The plate holds the left side of a rover's digging boom: its pivot, its lift guide and the lift screw's two mounts.

Datum is the pivot; x rearward, z up, in mm.
- Pivot housing: 57 mm spigot, four M4 screws on a 69 mm circle.
- Guide post, 20 mm wide, on the inner face: its line passes (−110, −51) and leans rearward, 78 degrees from level. M5 screws at −95, 35 and 165 along it.
- Screw mounts: M5 at −84 and 168 along that line, 19 and 41 mm behind it.
- Cross bars: M5 at (−65, −139) and (27, 116).
- Rover frame: M5 at (−13, −124) and (−13, 96).
- Heads of the guide, mount and bar screws must lie flush under a film cover.
- Lift force: 620 N peak between the lower mount and the pivot.
- Two a year.

The lift screw pushes on its lower mount and the boom pushes back at the pivot, so the 620 N run in a closed loop. If one flat plate carries both, the loop closes through it and the frame hardly feels it. I cut it by laser from aluminium 6061, then drill, countersink and tap it in a jig and paint it black.

5 mm is set by the screws more than by the force. An M5 countersunk head needs almost 3 mm of depth, and the pivot's M4 threads get 1.25 diameters.

The front edge follows the guide post's leaning front face. The rear edge runs just behind the pivot's hole and the upper cross bar's screw. A 57.3 mm hole takes the pivot housing's spigot. Two windows between guide and pivot save about 65 g, and their corners are rounded to 4 mm.

The part in CadQuery (millimetres):

```python
"""Left nose plate, drawn from the rover's origin: x rearward, y up (the brief's z), z out to the left.

The brief's datum, the pivot, is at x = -365, y = 374; the plate's inner face is at z = 105.
"""

import math
import cadquery as cq

CLEAR = {5: 5.5}  # ISO 273 medium
SUNK_HEAD = {5: 11.2}  # ISO 10642
BAR = 20
HALF = BAR / 2
FRONT_X = -378
TOWER_X = -358
TOWER_FOOT = 480
PIVOT = (-365, 374)
BOOM_DIP, BOOM_LIMITS = 25, (39, -45)  # degrees below level: as it stands, lowest, highest
GUIDE_LEAN, ROD_FROM_PIVOT = 78, 121


def polar(r, angle, about=(0, 0)):
    return (about[0] + r * math.cos(math.radians(angle)), about[1] + r * math.sin(math.radians(angle)))


GUIDE_ORIGIN = polar(-ROD_FROM_PIVOT, BOOM_DIP, PIVOT)
GUIDE_OFFSET = ROD_FROM_PIVOT * math.sin(math.radians(GUIDE_LEAN - BOOM_DIP))
LIFT_RANGE = [
    round(GUIDE_OFFSET * (1 / math.tan(math.radians(GUIDE_LEAN - BOOM_DIP)) - 1 / math.tan(math.radians(GUIDE_LEAN - dip))))
    for dip in BOOM_LIMITS
]
GUIDE_Z, GUIDE_G, GUIDE_BOLTS_G = 95, (-113, 185), (-95, 35, 165)
BLOCK_G = 24
BUFFER = (10, 3)
FOOT_TOP, SHELF_UNDER = LIFT_RANGE[0] - BLOCK_G - BUFFER[1], LIFT_RANGE[1] + BLOCK_G + BUFFER[1]
NOSE_IN, NOSE_OUT = GUIDE_Z + HALF, GUIDE_Z + HALF + 5
FOOT_T = 20
SHELF_T = 10
MOUNT_BOLTS_N = (19, 41)
MOUNTS = {"screw foot": (FOOT_TOP - FOOT_T, FOOT_T), "motor shelf": (SHELF_UNDER, SHELF_T)}  # underside and thickness
NOSE_BARS, NOSE_BOLTS_Z = [(-430, 235), (TOWER_X + BAR, TOWER_FOOT + HALF)], (250, 470)
NOSE_PLATE_REAR = [(-322, 505), (-322, 330), (-362, 222)]
NOSE_WINDOWS = [
    [(-445, 330), (-412, 330), (-412, 440), (-425, 440)],
    [(-458, 270), (-400, 274), (-385, 310), (-452, 310)],
]
PIVOT_HOUSING_D = 57


def on_guide(n, g):
    return polar(n, GUIDE_LEAN - 90, polar(g, GUIDE_LEAN, GUIDE_ORIGIN))


def prism(outline, z0, z1, r):
    return (
        cq.Workplane("XY", origin=(0, 0, z0))
        .polyline(outline)
        .close()
        .extrude(z1 - z0)
        .edges("|Z")
        .fillet(r)
    )


mount_bolts = [on_guide(n, under + thick / 2) for under, thick in MOUNTS.values() for n in MOUNT_BOLTS_N]
sunk_bolts = [on_guide(0, g) for g in GUIDE_BOLTS_G] + NOSE_BARS + mount_bolts

plate = prism(
    [on_guide(-HALF, GUIDE_G[0]), on_guide(-HALF, GUIDE_G[1]), *NOSE_PLATE_REAR], NOSE_IN, NOSE_OUT, 4
)
for window in NOSE_WINDOWS:
    plate = plate.cut(prism(window, NOSE_IN, NOSE_OUT, 4))

result = (
    plate.faces(">Z")
    .workplane(origin=(0, 0, NOSE_OUT))
    .pushPoints([(FRONT_X, y) for y in NOSE_BOLTS_Z])
    .hole(CLEAR[5])
    .pushPoints(sunk_bolts)
    .cskHole(CLEAR[5], SUNK_HEAD[5], 90)
    # the pivot housing and its four bolts
    .faces(">Z")
    .workplane(origin=(*PIVOT, NOSE_OUT))
    .hole(PIVOT_HOUSING_D + 0.3)
    .polarArray(34.5, 45, 360, 4)
    .hole(4)
)
```
